Between a steel rotor shaft and a plastic propeller we need a coupling that stays on the shaft while the propeller can be changed at home with a small screwdriver. Heights are from the floor, on the shaft's axis.

The shaft's upper end is 1.8 mm in diameter, knurled, free from z 46.5 up to z 60.5. It passes a 7.6 mm hole in the pod's roof, which is 1 mm thick with its top at z 53.6; nothing may rub there. The propeller's hub begins at z 56.5, where it is 7.5 mm across outside, and needs 0.8 mm of wall. Its inner floor rests at z 67 and is 1.2 mm thick. The standard screw is 1.4 x 5 mm, thread-forming.

Torque is up to 8.5 N mm and lift 0.7 N, at 7,100 rpm. Yearly need: 400,000.

The sleeve must grip a knurl for good and take a thread, so it is injection moulded in acetal, which keeps a press fit well. The bore is 1.76 mm, 0.04 mm under the shaft, and holds it over about 7.4 mm.

Above the shaft's end 2 mm stay solid. Then comes a 1.1 mm pilot hole, 4.5 mm deep, for the screw that clamps the propeller's floor on the sleeve's top at z 67.

The screw need not carry the torque. The upper part is a 5.4 mm round with two flats 4.4 mm apart. On flats about 3.1 mm wide, 8.5 N mm makes a couple of some 4 N.

Below, a collar of 6.6 mm reaches down through the roof's hole to z 52.3, which lengthens the grip on the shaft. It leaves a gap of about 0.5 mm all round, enough to run free. The mould parts just under the collar's shoulder, with a pin from each end.

The part in CadQuery (millimetres):

```python
"""Hub sleeve."""

import math
import cadquery as cq

DRAFT = 0.75
PILOT_R = 0.55
PILOT_DEPTH = 4.5
KNURL_TIGHT = 0.04
KNURL_D = 1.8
SHAFT_TOP = 60.5
COLLAR_R, COLLAR_BOTTOM, COLLAR_TOP = 3.3, 52.3, 56.3
KEY_R, KEY_FLATS, KEY_TOP = 2.7, 4.4, 67
HUB_R = 4


def taper(height, angle=DRAFT):
    return abs(height) * math.tan(math.radians(angle))


def post(radius, free, root, draft=DRAFT):
    """A drafted boss or core pin along z, with this radius at its free end."""
    high = abs(root - free)
    return cq.Workplane(obj=cq.Solid.makeCone(
        radius, radius + taper(high, draft), high,
        cq.Vector(0, 0, free), cq.Vector(0, 0, root - free),
    ))


def hub_key(play, bottom):
    """The round with two flats that turns a propeller."""
    high = KEY_TOP - bottom
    width, length = KEY_FLATS + 2 * play, 2 * HUB_R
    flats = (
        cq.Workplane("XY", origin=(0, 0, bottom))
        .rect(width + 2 * taper(high), length + 2 * taper(high))
        .workplane(offset=high)
        .rect(width, length)
        .loft(ruled=True)
    )
    return post(KEY_R + play, KEY_TOP, bottom).intersect(flats)


shaft_bore = (
    cq.Workplane("XY", origin=(0, 0, COLLAR_BOTTOM))
    .circle((KNURL_D - KNURL_TIGHT) / 2)
    .extrude(SHAFT_TOP - COLLAR_BOTTOM)
)
pilot = (
    cq.Workplane("XY", origin=(0, 0, KEY_TOP - PILOT_DEPTH))
    .circle(PILOT_R)
    .extrude(PILOT_DEPTH)
)

sleeve = (
    hub_key(0, COLLAR_TOP)
    .faces(">Z").edges().chamfer(0.3)
    .union(post(COLLAR_R, COLLAR_BOTTOM, COLLAR_TOP))
    .cut(shaft_bore)
    .cut(post((KNURL_D - KNURL_TIGHT) / 2, COLLAR_BOTTOM + 0.4, COLLAR_BOTTOM, 35))
    .cut(pilot)
)

result = sleeve
```
